- Four to a substation cabinet, 1,200 a year.
- Job: holds the fixed pin of a door stay, the slotted link that stops a door and keeps it open in wind. It also helps to tie the cabinet to its base.
- Datum: where the cabinet's floor meets the inner face of the door sill, level with the pin.
- Sill: 2 mm sheet, 78 mm high. The stay must pass over it.
- Stay: its underside runs 100 mm above the floor. Its pin is an M6 shoulder screw with 6 mm of thread, 38 mm in from the sill.
- Base: an M10 flange bolt, its head 22 mm across the flange, goes down through the floor into a nut, 20 mm in from the sill; a spanner must reach it from inside.
- Load: about 800 N, horizontal, at the pin, partly outward over the sill.
- Outdoor cabinet, painted after welding.

A length of channel already has what this needs: a foot to bolt down, a back to weld to the sill, and a top to carry the pin. I saw 140 mm off a cold-formed 100 × 50 × 6 mm S235 channel, drill the foot 12 mm for the M10 bolt, and tap the top M6. Hot-rolled channel of this size won't do: its flanges are thicker and taper inside, so the bolt's head would sit askew.

Its 100 mm height carries the stay 22 mm above the sill. The open side faces the room, so 88 mm stay free between foot and top for the bolt and a spanner. The 50 mm flanges hold both holes, at 20 and 38 mm from the sill. The 6 mm top takes the screw's whole thread.

The channel's inside radius is about 6 mm or more; the model has 6 mm. The bolt's head comes within 20 − 22 / 2 − 6 = 3 mm of the web, so it would sit on that radius and not flat on the foot. I therefore mill this corner square over 30 mm beside the foot's hole, flush with web and foot, with an end mill from the open side. The bend's outside radius is 12 mm, so 12 − 6 × √2 = 3.5 mm of metal stay in the corner there. The other 110 mm of its length keep all 6 mm, and even without the sill's help they would carry the pin's load at 800 × 102 / (110 × 6² / 6) = 124 MPa.

The web bends where it rises above the sill. Even if all 800 N pull outward, about 24 mm above the sill's edge, the stress is 800 × 24 / (140 × 6² / 6) = 23 MPa. The length spreads the load into the thin sill and floor, to which the post is welded.

The model, in OpenSCAD:

```openscad
// Stay post. Its web lies on the sill, and its foot is bolted through to the base.

$fn = 96;

FLANGE_HOLE = 22;  // from the sill's outer face to the base's bolt
SHEET = 2;
HINGE_OUT = 12;
STAY_ON_FLOOR = [260, 52];
STAY_POST_L = 140;
STAY_POST_H = 100;
STAY_POST_W = 50;
STAY_T = 6;
STAY_R = 6;  // inside the channel's bends
SEAT_L = 30;  // the corner is milled square beside the bolt's head
eps = 0.01;

// A rectangle, rounded at the two corners on its left
module bent(h, w, r) {
    translate([r, 0])
        square([w - r, h]);
    translate([0, r])
        square([w, h - 2 * r]);
    for (y = [r, h - r])
        translate([r, y])
            circle(r = r);
}

module channel(h, w, t, r) {
    difference() {
        bent(h, w, r + t);
        translate([t, t])
            bent(h - 2 * t, w, r);
    }
}

module drill(d, start, end, at = [0, 0]) {
    translate([at[0], at[1], start - eps])
        cylinder(d = d, h = end - start + 2 * eps);
}

module post() {
    difference() {
        rotate([90, 0, 90])
            linear_extrude(STAY_POST_L, center = true)
                channel(STAY_POST_H, STAY_POST_W, STAY_T, STAY_R);
        drill(12, 0, STAY_T, [0, FLANGE_HOLE - SHEET]);
        drill(6, STAY_POST_H - STAY_T, STAY_POST_H, [0, STAY_ON_FLOOR[1] - HINGE_OUT - SHEET]);
        translate([-SEAT_L / 2, STAY_T, STAY_T])  // flush with web and foot, so that the bolt's head lies flat
            cube([SEAT_L, STAY_R, STAY_R]);
    }
}

post();
```
